A cart's plastic nose cowl needs a firm fixing beside each headlamp.

- Carrier: a steel beam across the cart, 80 mm wide fore and aft, with a level underside. The bracket is welded on there.
- Cowl: an upright wall 3 mm thick, its inner face 57 mm ahead of the beam's front face. The flat strip for screws is about 32 mm wide and starts just below the level of the beam's underside; use at least 40 mm of its height.
- The headlamp's ring nut comes within 16 mm of the strip's middle, behind the wall.
- The cowl comes on from the front and is held by M5 x 12 button-head screws.
- Load: 300 N in any direction from somebody leaning on the nose.
- Wet and salty; the cowl must come off for lamp repairs.
- Two a cart, 80 a year.

The ring nut leaves little width but there is height to spare, so the bracket is a flat bar on edge: 12 wide and 50 high. Half of 12 leaves 10 mm to the nut.

It is 97 mm long. The rear 40 mm lie under the beam and take the weld, and the other 57 reach the cowl. A 300 N push sideways gives 300 x 57 / 1,200 mm³ = 14 MPa, so S235 is ample.

Three M5 threads, 17 mm apart, are tapped straight into the sawn front end. They spread the pull on the thin plastic and stop the cowl turning about a single screw. Through 3 mm of cowl the screws reach 9 mm into threads 12 deep. The threads are masked when the welded frame is coated. Left bare, they would rust in the salt and seize, so the screws go in with removable thread locker, which seals them; it is kept off the plastic, which it can crack. The cowl can then be taken off and refitted, with fresh locker each time.

The model, in FreeCAD:

```python
"""Cowl bracket. Z points forward and is 0 at the tapped front end; Y points up, and the beam's underside lies at Y = 25."""

import FreeCAD as App
import Part
from FreeCAD import Vector

WALL = 3
LAMP_Y = -240
DASH_BEAM_Y = -140
COWL_TAPS = [Vector(0, y, 0) for y in (-17, 0, 17)]


def drill(shape, d, places, depth):
    """A hole down the -Z of each place."""
    return shape.cut([Part.makeCylinder(d / 2, depth + 1, place - Vector(0, 0, depth)) for place in places])


PITCH = {3: 0.5, 4: 0.7, 5: 0.8, 6: 1, 8: 1.25, 10: 1.5, 12: 1.75, 16: 2}
TAP_DRILL = {4: 3.3, 5: 4.2, 8: 6.8, 10: 8.5, 12: 10.2}


def tapped(shape, d, places, depth):
    """Blind threads, drilled three pitches deeper."""
    shape = drill(shape, d, places, depth)
    return drill(shape, TAP_DRILL[d], places, depth + 3 * PITCH[d])


COWL_BAR, COWL_THREAD = (12, 50), 12


def make_cowl_bracket():
    w, h = COWL_BAR
    back = LAMP_Y + WALL - DASH_BEAM_Y
    bar = Part.makeBox(w, h, -back, Vector(-w / 2, -h / 2, back))
    return tapped(bar, 5, COWL_TAPS, COWL_THREAD)


result = make_cowl_bracket()
Part.show(result)
```
